- Spaces the balls of a large, thin bearing row, and holds them as one unit while the bearing is closed.
- Datum: the plane of the ball centres. 36 balls of 7 mm stand 10 degrees apart on a 110 mm circle.
- Inner race: a rib of 109 mm diameter starts about 3.5 mm above the plane. Outer race: a rib of 112 mm bore starts about 3.4 mm below it, and the ring is open to 117 mm above.
- A seal lip lies 6.5 mm above the plane.
- The balls are pushed in by hand and must not fall out when the row is turned over.
- No load but the balls' own push; slow turning in grease.
- 10,000 a year.

Snapping balls in calls for something springy, and 36 pockets call for moulding: PA6-GF30, injection moulded in one piece.

It is a crown: a ring above the balls, with fingers reaching down between them. The pockets are 7.15 mm spheres. The fingers end 1 mm past the ball centres, where the mouth has closed to 6.86 mm, so a 7 mm ball snaps in and stays.

Between pockets only 2.4 mm is left. A 0.7 mm slot splits each finger into two claws, so each has room to bend, both over a ball and as the cage comes off the mould. Blades on a slide form the slots and draw out first.

The back ring ends at 4.9 mm, clear of the seal. Its inner radius is 54.9 mm, 0.4 mm outside the inner rib. Lower down the cage steps in to 53.9 mm, under that rib.

The part in FreeCAD (millimetres):

```python
"""Ball cage. A crown cage: a ring over the balls, with a pair of claws between each two that reach past their middles."""

import FreeCAD as App
import Part
from FreeCAD import Vector

BALLS = 36
BALL_CIRCLE = 110
CAGE_POCKET = 7.15  # its mouth is 6.86, so that the balls snap in and stay
CAGE_BACK_Z, CAGE_WAIST_Z, CAGE_TIP_Z = 4.9, 3, -1  # from the balls' centres
CAGE_BACK = (54.9, 56.5)  # inner and outer radius
CAGE_WAIST, CAGE_TIP = (53.9, 56.55), (54, 56.45)
CAGE_LEDGE = 54.8  # inside this radius the waist runs under the inner race's rib
CLAW_SLOT, CLAW_ROOT_Z = 0.7, 2.6  # splits each finger into two claws, which spring 0.14 each off the mould

ORIGIN, AXIS_Z = Vector(0, 0, 0), Vector(0, 0, 1)


def half_section(*corners):
    """A section to revolve, through (r, z) corners."""
    points = [Vector(r, 0, z) for r, z in corners]
    return Part.Face(Part.makePolygon(points + points[:1]))


def cage_ring():
    section = half_section((CAGE_TIP[0], CAGE_TIP_Z), (CAGE_TIP[1], CAGE_TIP_Z), (CAGE_WAIST[1], CAGE_WAIST_Z),
                           (CAGE_BACK[1], CAGE_BACK_Z), (CAGE_BACK[0], CAGE_BACK_Z), (CAGE_LEDGE, CAGE_WAIST_Z),
                           (CAGE_WAIST[0], CAGE_WAIST_Z))
    # the seam lies in a ball's pocket, which keeps the fingers' faces whole
    return section.revolve(ORIGIN, AXIS_Z, 360).rotated(ORIGIN, AXIS_Z, 180 / BALLS)


def claw_slot(down_to):
    """The slot in the finger on +X, from its round root down to this height."""
    x = CAGE_WAIST[0] - 1
    r = CLAW_SLOT / 2
    left, right = Vector(x, -r, CLAW_ROOT_Z - r), Vector(x, r, CLAW_ROOT_Z - r)
    low_left, low_right = Vector(x, -r, down_to), Vector(x, r, down_to)
    profile = Part.Wire([
        Part.LineSegment(low_left, low_right).toShape(),
        Part.LineSegment(low_right, right).toShape(),
        Part.Arc(right, Vector(x, 0, CLAW_ROOT_Z), left).toShape(),
        Part.LineSegment(left, low_left).toShape(),
    ])
    return Part.Face(profile).extrude(Vector(CAGE_WAIST[1] - CAGE_WAIST[0] + 2, 0, 0))


slot = claw_slot(CAGE_TIP_Z - 1)
ball = Part.makeSphere(CAGE_POCKET / 2)
ball.Placement = App.Placement(Vector(BALL_CIRCLE / 2, 0, 0), App.Rotation(Vector(0, 1, 0), 90))

cage = cage_ring()
cage = cage.cut([ball.rotated(ORIGIN, AXIS_Z, (i + 0.5) * 360 / BALLS) for i in range(BALLS)])
cage = cage.cut([slot.rotated(ORIGIN, AXIS_Z, i * 360 / BALLS) for i in range(BALLS)])

result = cage
Part.show(result)
```
